Design the piece between a welding robot's last reducer and its gun.

Measure from the reducer's output face; angles run anticlockwise from its dowel, seen from the gun.
- Output: 183.9 mm across, 4 mm proud of the fixed seal round it. Six M12 threads on a 164 mm circle, from 30 degrees; a 10 mm dowel at radius 82, standing 12 mm out; an O-ring of 135 mm bore in the face.
- Cable tube: 72 mm bore; its flange, 104.09 mm across, lies 1 to 12 mm ahead and is pressed into your part.
- Gun: ISO 9409-1-160-6-M10, face at 100 mm, dowel at 60 degrees. Also wanted: a second dowel hole opposite, two more of 10 mm on a 125 mm circle at 150 and 330 degrees, and two M6 threads on a 182 mm circle at 140 and 320 degrees, for cable clamps.
- Zeroing gauge: a 6 mm pin, radial, 9 mm ahead at -56 degrees, entering at radius 100.

The gun weighs 220 kg, centred 175 mm beyond your face. A brake stop gives 2.6 kN m about the axis. Guns are changed on site, among weld spatter. Yearly need: 400.

Both ends carry screws on nearly the same circle, so the question is how to reach the inner six. I make a spool: two 200 mm rims with a 180 mm neck between them, and six 80 mm scallops milled into the neck. The 68 mm gap lets an M12 x 35 screw, 47 mm with its head, come in from the side. At the scallops 21 mm of wall remains round the 100 mm bore.

At 53 kN each and a friction of 0.12, the six screws hold 6 x 53 x 0.12 x 0.082 = 3.1 kN m, above the brake's 2.6.

A 3 mm lip centres the spool on the output and stays 1 mm off the fixed seal. The dowel enters a radial slot, so it clocks the part without fighting the lip. A 104 mm recess takes the tube's flange.

The body is round, so it is turned, from C45. Steel suits threads that are used often and are only 15 mm deep in the front rim.

The model, in CadQuery:

```python
"""Tool flange."""

import math
import cadquery as cq

JOINT_DOWEL = (10, 24)
ZERO_HOLE = (6, 12)
SLOT_PLAY, SLOT_RUN = 0.05, 1  # a dowel beside a pilot stands in a radial slot, so that the two do not fight
WRIST_LENGTH = 445
J6_HEAD = 184
J6_FACE = -345
SPOOL_D, SPOOL_BORE, SPOOL_FLANGE, SPOOL_BASE, SPOOL_NECK, SCALLOP_D, SCALLOP_AT = 200, 100, 15, 17, 180, 80, 111
TOOL_CIRCLE, TOOL_HOLES, TOOL_DOWEL_TURN = 160, 6, 60  # ISO 9409-1-160-6-M10: six M10, and midway between two a dowel hole of 10 H7; a second one lies opposite
TOOL_INNER_CIRCLE, TOOL_RIM_CIRCLE = 125, 182  # two more dowel holes, and two M6 for a tool's cable clamps
J6_ZERO_TURN = 56
BOLT_CIRCLE = 164


def polar(radius, angle):
    return radius * math.cos(math.radians(angle)), radius * math.sin(math.radians(angle))


def ring(d, count, first=0):
    return [polar(d / 2, first + 360 * k / count) for k in range(count)]


CLEARANCE = {12: 13.5}
POINT = math.tan(math.radians(31))  # of a 118 degree drill


def reamed(places, d, depth):
    """Blind reamed holes, sunk from the workplane at each of its points."""
    first = (d - 0.2) / 2  # the stock drill, which leaves a reamer its cut
    tool = (
        cq.Workplane("XZ")
        .polyline([(0, 0), (d / 2, 0), (d / 2, -depth), (first, -depth), (0, -depth - POINT * first)])
        .close()
        .revolve(360, (0, 0, 0), (0, 1, 0))
        .val()
    )
    return places.eachpoint(lambda loc: tool.moved(loc), True)


SPOOL_LENGTH = WRIST_LENGTH + J6_FACE
SPOOL_PROFILE = [(J6_HEAD / 2 + 0.5, -3), (SPOOL_D / 2, -3), (SPOOL_D / 2, SPOOL_BASE), (SPOOL_NECK / 2, SPOOL_BASE), (SPOOL_NECK / 2, SPOOL_LENGTH - SPOOL_FLANGE),
                 (SPOOL_D / 2, SPOOL_LENGTH - SPOOL_FLANGE), (SPOOL_D / 2, SPOOL_LENGTH - 1), (SPOOL_D / 2 - 1, SPOOL_LENGTH), (SPOOL_BORE / 2 + 1, SPOOL_LENGTH),
                 (SPOOL_BORE / 2, SPOOL_LENGTH - 1), (SPOOL_BORE / 2, 12), (52, 12), (52, 1), (53, 0), (J6_HEAD / 2, 0), (J6_HEAD / 2, -2.5)]
SCALLOPS = ring(2 * SCALLOP_AT, 6, 30)

spool = cq.Workplane("XZ").polyline(SPOOL_PROFILE).close().revolve(360, (0, 0, 0), (0, 1, 0))
spool = spool.cut(
    cq.Workplane("XY", origin=(0, 0, SPOOL_BASE))
    .pushPoints(SCALLOPS)
    .circle(SCALLOP_D / 2)
    .extrude(SPOOL_LENGTH - SPOOL_FLANGE - SPOOL_BASE)
)

# reducer side: screws and the dowel's slot
base = cq.Workplane("XY")
screws = base.pushPoints(ring(BOLT_CIRCLE, 6, 30)).circle(CLEARANCE[12] / 2).extrude(SPOOL_BASE)
slot_d = JOINT_DOWEL[0] + SLOT_PLAY
slot = base.center(BOLT_CIRCLE / 2, 0).slot2D(slot_d + SLOT_RUN, slot_d).extrude(JOINT_DOWEL[1] / 2 + 2)
spool = spool.cut(screws).cut(slot)

# zero hole in the rim
zero_x, zero_y = polar(SPOOL_D / 2, -J6_ZERO_TURN)
zero_plane = cq.Plane(origin=(zero_x, zero_y, 9), xDir=(0, 0, 1), normal=(zero_x, zero_y, 0))
spool = spool.cut(reamed(cq.Workplane(zero_plane), *ZERO_HOLE))

# tool side: threads at their nominal diameter, and dowel holes
flange = cq.Workplane("XY", origin=(0, 0, SPOOL_LENGTH - SPOOL_FLANGE))
tool_threads = flange.pushPoints(ring(TOOL_CIRCLE, TOOL_HOLES, TOOL_DOWEL_TURN - 30)).circle(10 / 2).extrude(SPOOL_FLANGE)
clamp_threads = flange.pushPoints(ring(TOOL_RIM_CIRCLE, 2, TOOL_DOWEL_TURN + 80)).circle(6 / 2).extrude(SPOOL_FLANGE)
tool_dowels = reamed(
    cq.Workplane("XY", origin=(0, 0, SPOOL_LENGTH)).pushPoints(
        ring(TOOL_CIRCLE, 2, TOOL_DOWEL_TURN) + ring(TOOL_INNER_CIRCLE, 2, TOOL_DOWEL_TURN + 90)
    ),
    10,
    15,
)
spool = spool.cut(tool_threads).cut(clamp_threads).cut(tool_dowels)

result = spool
```
